An air cylinder opens and shuts the jaw of a bag claw by turning its shaft, and this part links the two. Datum: the shaft's axis, jaw shut, y outward and z up.
- The shaft ends in a 17.9 mm square, 15.5 mm long, with an M8 screw and large washer in its end.
- The cylinder has 90 mm of stroke and pushes 1,870 N almost level. Its rear pivot lies 450 mm inward and 57 mm up.
- Its rod end takes an M16 x 40 bolt; ball and washer use 24 mm of it, and the 16 mm left are too short for a lever and a nut.
- The jaw must swing 60 degrees and be held shut with at least 120 N m.
- A beam passes 144 mm above the shaft.
- 200 a year.

The pin's place settles everything else. At 57 mm out and 70 mm up, the push holds the jaw with 1,870 x 68.5 mm = 128 N m. Swinging 60 degrees then takes 88 mm of the 90 mm stroke. At its highest the eye reaches 108 mm, well under the beam.

The lever is flat, so it is laser-cut from 16 mm S235. That thickness gives the M16 bolt one diameter of thread, exactly the 16 mm left past ball and washer. It also stands 0.5 mm proud of the shaft's square, so the end washer clamps the lever and not the shaft.

The square is broached to 18 mm for a close fit. A 46 mm hub leaves 10 mm of steel outside its corners. The eye is 36 mm across, and straight flanks join the two. Bending is worst across the square, where 23 mm of the hub's 46 is cut away: 128,000/4,920 = 26 MPa. The push also acts to one side: half the lever, the 3 mm washer and half the 21 mm ball put it 21.5 mm from the lever's mid-plane. Taken wholly as sideways bending of the 23 mm left there, 1,870 x 21.5 = 40,200 N mm add 40,200/980 = 41 MPa. The sum of 67 MPa is well under the 235 MPa at which S235 yields. Zinc plating protects it.

The model, in FreeCAD:

```python
"""Jaw lever, lying flat: from the shaft's axis x points outward and y up (the brief's y and z), and z runs from the lever's inner face toward the shaft's end."""

import math
import FreeCAD as App
import Part
from FreeCAD import Vector

UP = Vector(0, 0, 1)
LEVER_T = 16
LEVER_SQUARE = 18
LEVER_HUB = 46
LEVER_EYE = 36
LEVER_OUT, LEVER_RISE = 57, 70  # 1,870 N hold the jaw shut with 128 N m; it needs 120

pin = Vector(LEVER_OUT, LEVER_RISE, 0)
lean = math.degrees(math.acos((LEVER_HUB - LEVER_EYE) / 2 / pin.Length))


def rim(centre, d, tip):
    """Start, middle and end of the arc round one end of the lever."""
    spoke = pin * (d / 2 / pin.Length)
    return [centre + App.Rotation(UP, a).multVec(spoke) for a in (lean, tip, -lean)]


hub = rim(Vector(), LEVER_HUB, 180)
eye = rim(pin, LEVER_EYE, 0)
outline = Part.Wire([
    Part.Arc(*hub).toShape(),
    Part.LineSegment(hub[2], eye[2]).toShape(),
    Part.Arc(*eye[::-1]).toShape(),
    Part.LineSegment(eye[0], hub[0]).toShape(),
])
piece = Part.Face(outline).extrude(UP * LEVER_T)

square = Part.makeBox(LEVER_SQUARE, LEVER_SQUARE, LEVER_T, Vector(-LEVER_SQUARE / 2, -LEVER_SQUARE / 2, 0))
tapped = Part.makeCylinder(16 / 2, LEVER_T, pin)

result = piece.cut(square).cut(tapped)
Part.show(result)
```
